The body of a 7.2 kV vacuum switch has to keep its two live ends apart and hold the vacuum between them. A copper cap closes each end; taking one cap's rim as datum, the other faces it 68.2 mm away, both rims are 50.5 mm outside and 48.5 mm inside, the latter for only 2.5 mm from the edge in one cap, and each joint takes a 0.1 mm layer. The part must centre both caps and leave at least 2.5 mm round internal metalwork of 39.6 mm diameter, within an outside diameter of 62 mm. It needs 60 mm of outside creepage, withstands 40 kV impulses, and is joined vacuum-tight at about 820 °C. It works indoors, with atmospheric pressure outside, and 20,000 are needed a year.

Glass would soften at the joining heat, so the tube is alumina. It is pressed isostatically, fired, and then ground where it must be accurate.

The bore is 45 mm, which leaves 2.7 mm round the metalwork. A 5 mm wall brings the outside to 55 mm. The lands are 68 mm apart, and the glazed surface between them is all creepage.

Each end has two ground features:

- **A flat land**, from 48.6 to 54 mm diameter, metallised so that the braze wets it. It is wider than the 1 mm cap rim, which leaves room for a fillet of filler outside.
- **A bare pilot**, 48.2 mm across and 2 mm long, which enters the cap with 0.3 mm of play and centres it.

The pilot's root has a 0.2 mm radius. Its end edges are chamfered by 0.3 mm and the tube's outer edges by 0.5 mm, since sharp ceramic chips.

The part in CadQuery (millimetres):

```python
"""Insulator. Glazed alumina tube; each end has a ground, metallised land and a bare pilot that centres the cap and the 0.1 mm ring of braze.
The lower land lies on z = 0, 0.1 mm above the rim of the lower cap, which is the datum."""

import cadquery as cq

TUBE_D = 55
TUBE_L = 68
TUBE_CHAMFER = 0.5
TUBE_BORE, PILOT_L, PILOT_PLAY, PILOT_ROOT_R = 45, 2, 0.3, 0.2
CAP_D = 50.5
MOVING_CAP_T = 1
EDGE = 0.3
RIM_BORE = CAP_D - 2 * MOVING_CAP_T
PILOT_D = RIM_BORE - PILOT_PLAY

pilot = (
    cq.Workplane("XY", origin=(0, 0, -PILOT_L))
    .circle(PILOT_D / 2)
    .extrude(TUBE_L + 2 * PILOT_L)
)

tube = (
    cq.Workplane("XY")
    .circle(TUBE_D / 2)
    .extrude(TUBE_L)
    .edges("%CIRCLE")
    .chamfer(TUBE_CHAMFER)
    .union(pilot)
)

# pilot roots
tube = (
    tube.edges("%CIRCLE and (not <Z) and (not >Z)")
    .edges(cq.selectors.RadiusNthSelector(0))
    .fillet(PILOT_ROOT_R)
)

result = (
    tube.faces(">Z")
    .workplane(origin=(0, 0, 0))
    .hole(TUBE_BORE)
    .faces("<Z or >Z")
    .edges()
    .chamfer(EDGE)
)
```
